The short-circuit coil of a breaker needs a path for its magnetic flux from the foot of its core, round the outside, to the plunger at its top. From the coil's axis and the seat of the core's flange, the coil is 12.5 mm across and stands from 0.55 to 15.2 mm up. The core has a 3.6 mm spigot below its seat, and a 7 mm plastic tube with the plunger leaves at the top. A striker's flange rests 1.3 mm below the seat. The copper strip of the fixed contact, 7 mm wide, has its face 7.8 mm behind the axis and is brazed to this piece. At the trip point, 6 times the rated 40 A, the coil's 4.5 turns give 1,080 ampere-turns. Make 1,000,000 a year.

Low-carbon DC01 strip carries the flux well enough and can be stamped and bent in one die, so the yoke is a C of 1.2 mm strip, 7 mm wide. That thickness just clears the striker's flange by 0.1 mm.

The rear leg stands 6.6 mm from the axis, 0.35 mm off the coil, and its back lies flat on the contact strip at 7.8 mm. The upper leg starts 16.1 mm up, 0.9 mm over the coil.

The tube needs a 7.1 mm hole, which would cut a 7 mm strip in two. The upper leg therefore widens to a 10.6 mm eye, with 1.75 mm of iron all round the plunger. The lower leg has a 3.7 mm hole for the core's spigot. Copper plating, 5 µm thick, helps the brazed joint and protects the steel.

The part in OpenSCAD (millimetres):

```openscad
// Yoke. X runs back and Y up; the coil's axis is at X = -35,
// and the seat of the core's flange at Y = 41.2.

$fn = 96;

PLAY = 0.1;
STRIP_W = 7;
// path, thickness, width, inner bend radius
YOKE = [[[-38.2, 40.6], [-27.8, 40.6], [-27.8, 57.9], [-35, 57.9]], 1.2, STRIP_W, 0.8];
COIL_AT = [-35, 43];
CORE_SPIGOT = 3.6;
TUBE_D = 7;
YOKE_EYE = 10.6;
eps = 0.01;

path = YOKE[0];
t = YOKE[1];
x = COIL_AT[0];

function arc(c, r, from) =
    let (n = $fn / 4)
    [for (i = [0:n]) c + r * [cos(from + 90 * i / n), sin(from + 90 * i / n)]];

// One side of the strip, d outwards from its centre line.
function side(form, d) =
    let (p = form[0], r = form[3] + form[1] / 2)
    concat(
        [p[0] - [0, d]],
        arc(p[1] + [-r, r], r + d, -90),
        arc(p[2] + [-r, -r], r + d, 0),
        [p[3] + [0, d]]
    );

// The edge view of a bent strip.
module band(form) {
    outer = side(form, form[1] / 2);
    inner = side(form, -form[1] / 2);
    polygon(concat(outer, [for (i = [len(inner) - 1:-1:0]) inner[i]]));
}

module strip(form) {
    linear_extrude(form[2], center = true)
        band(form);
}

// A cylinder across the strip, centred on the leg at height y.
module across(y, d, h) {
    translate([x, y, 0])
        rotate([90, 0, 0])
            cylinder(d = d, h = h, center = true);
}

difference() {
    union() {
        strip(YOKE);
        across(path[3][1], YOKE_EYE, t);
    }
    across(path[3][1], TUBE_D + PLAY, t + 2 * eps);
    across(path[0][1], CORE_SPIGOT + PLAY, t + 2 * eps);
}
```
